Design the rotating output of a robot's largest joint. It passes 200 Nm at peak from a gear to the next link. Distances run back from the link's mounting face.

- Link: 74 mm spigot, 2 mm high; six M5 screws and one 5 mm dowel on an 84 mm circle.
- Lip seal for a 95 mm shaft, at 6 to 11 mm.
- Crossed roller bearing, 90 mm bore, at 12 to 20 mm. A separate disc clamps its inner ring from behind with twelve M3 on an 82 mm circle.
- Gear cup: its boss seats at 24 mm, with a 20 mm bore, eight M6 on a 30 mm circle and two 4 mm spring pins on a 34 mm circle.
- A 15 mm steel cable tube is pressed in from behind; a 13 mm passage continues to the front.
- Gear grease must not escape forward.
- 20 a year, in an arm where mass counts.

All the fits lie on one axis, so the hub is turned, from 7075-T6 for the sake of its threads. Hard anodising gives the 95 mm seal land a wearing surface. The step from 95 to 90 mm is the shoulder that the bearing's inner ring is drawn against. The journal ends 0.2 mm short of the clamp disc, so the disc always presses on the bearing.

The cup is centred by a 20 mm spigot alone. Eight M6 at about 15 kN each, with 0.15 friction on a 15 mm radius, hold 270 Nm against the 200 Nm peak. Their threads run through 13 mm of metal, about two diameters, and are closed with sealing thread locker. The pin holes stop at 8.2 mm, so they cannot leak.

To save mass, the front is recessed to 74 mm. A ring-shaped hollow behind that leaves a 3 mm web, and five slots 8 mm deep lie between the M5 threads. The dowel takes the sixth place.

The model, in CadQuery:

```python
"""Large output hub. The link's mounting face lies at z = 1, and the gear is toward -z."""

from math import cos, radians, sin
import cadquery as cq


def polar(radius, angle):
    return radius * cos(radians(angle)), radius * sin(radians(angle))


METRIC = {3: 0.5, 5: 0.8}   # thread pitches
RUN_OUT = 3                 # pitches that a blind hole is drilled past its thread
LEAD_IN = 0.5
SMALL_LEAD_IN = 0.3
PRESS = 0.02                # on the diameter; half the press in a ball bearing or a wave generator
KIDNEY_WIDTH = 6
HUB_RECESS, HUB_WEB = (30, 12), 3                       # ring-shaped, in the large hub: mean radius, width; what it leaves
HUB_KIDNEY_ARC, HUB_KIDNEY_DEPTH = 36, 8                # between that hub's screws, but where the dowel is
HUB_DOWEL_D, HUB_DOWEL_DEPTH = 5, 8

# Diameters
hub_d, crossed, boss = 95, 90, 43
hub_recess, tube_bore, tube = 74, 13, 15
cup_bore = 20

# Stations along the axis
hub_face = 1
recess_floor = -10
tube_front = -11
crossed_front = -11
hub_back = -17.8
cup_front = -23
spigot_end = -25.5

# Holes evenly spaced on a pitch circle: diameter, count, start angle
hub_holes, hub_thread = (84, 6, 0), (5, 11.2)
rim_holes, rim_thread = (82, 12, 15), (3, 6.6)
cup_holes, cup_screw = (30, 8, 0), 6
cup_pins, cup_pin, pin_hole = (34, 2, 22.5), 4, 8.2


def drill(holes, z, d, depth):
    """Holes from z, toward -z where the depth is negative."""
    circle, count, start = holes
    return (
        cq.Workplane("XY", origin=(0, 0, z))
        .polarArray(circle / 2, start, 360, count)
        .circle(d / 2)
        .extrude(depth)
    )


def kidney(angle, radius, arc, width, low, high):
    inner, outer = radius - width / 2, radius + width / 2
    first, last = angle - arc / 2, angle + arc / 2
    return (
        cq.Workplane("XY", origin=(0, 0, low))
        .moveTo(*polar(outer, first))
        .threePointArc(polar(outer, angle), polar(outer, last))
        .tangentArcPoint(polar(inner, last), relative=False)
        .threePointArc(polar(inner, angle), polar(inner, first))
        .tangentArcPoint(polar(outer, first), relative=False)
        .close()
        .extrude(high - low)
    )


# Turned body, each open edge chamfered
c, e = LEAD_IN, SMALL_LEAD_IN
hub_r, crossed_r, boss_r = hub_d / 2, crossed / 2, boss / 2
spigot_r = (cup_bore + PRESS / 2) / 2
recess_r, bore_r, tube_r = hub_recess / 2, tube_bore / 2, (tube - PRESS) / 2
outside = [
    (hub_r - c, hub_face), (hub_r, hub_face - c),
    (hub_r, crossed_front + c), (hub_r - c, crossed_front),
    (crossed_r, crossed_front),
    (crossed_r, hub_back + c), (crossed_r - c, hub_back),
    (boss_r, hub_back),
    (boss_r, cup_front + c), (boss_r - c, cup_front),
    (spigot_r, cup_front),
    (spigot_r, spigot_end + c), (spigot_r - c, spigot_end),
]
inside = [
    (tube_r + c, spigot_end), (tube_r, spigot_end + c),
    (tube_r, tube_front),
    (bore_r + e, tube_front), (bore_r, tube_front + e),
    (bore_r, recess_floor - e), (bore_r + e, recess_floor),
    (recess_r, recess_floor),
    (recess_r, hub_face - c), (recess_r + c, hub_face),
]
part = (
    cq.Workplane("XZ")
    .polyline(outside + inside)
    .close()
    .revolve(360, (0, 0, 0), (0, 1, 0))
)

# Blind threads for the link's screws in front, and for the rim's screws behind
for holes, (size, depth), z, way in (
    (hub_holes, hub_thread, hub_face, -1),
    (rim_holes, rim_thread, hub_back, 1),
):
    pitch = METRIC[size]
    part = part.cut(drill(holes, z, size, way * depth))
    part = part.cut(drill(holes, z, size - pitch, way * (depth + RUN_OUT * pitch)))

# Dowel
part = part.cut(
    cq.Workplane("XY", origin=(0, 0, hub_face))
    .moveTo(0, -hub_holes[0] / 2)
    .circle((HUB_DOWEL_D - PRESS) / 2)
    .extrude(-HUB_DOWEL_DEPTH)
)

# Ring-shaped recess
mean_radius, width = HUB_RECESS
part = part.cut(
    cq.Workplane("XY", origin=(0, 0, recess_floor))
    .circle(mean_radius + width / 2)
    .circle(mean_radius - width / 2)
    .extrude(hub_back + HUB_WEB - recess_floor)
)

# Kidneys
for angle in (30, 90, 150, 210, 330):
    part = part.cut(
        kidney(angle, hub_holes[0] / 2, HUB_KIDNEY_ARC, KIDNEY_WIDTH, hub_face - HUB_KIDNEY_DEPTH, hub_face)
    )

# The cup's screws and pins
part = part.cut(drill(cup_holes, recess_floor, cup_screw, cup_front - recess_floor))
part = part.cut(drill(cup_pins, cup_front, cup_pin, pin_hole))

result = part
```
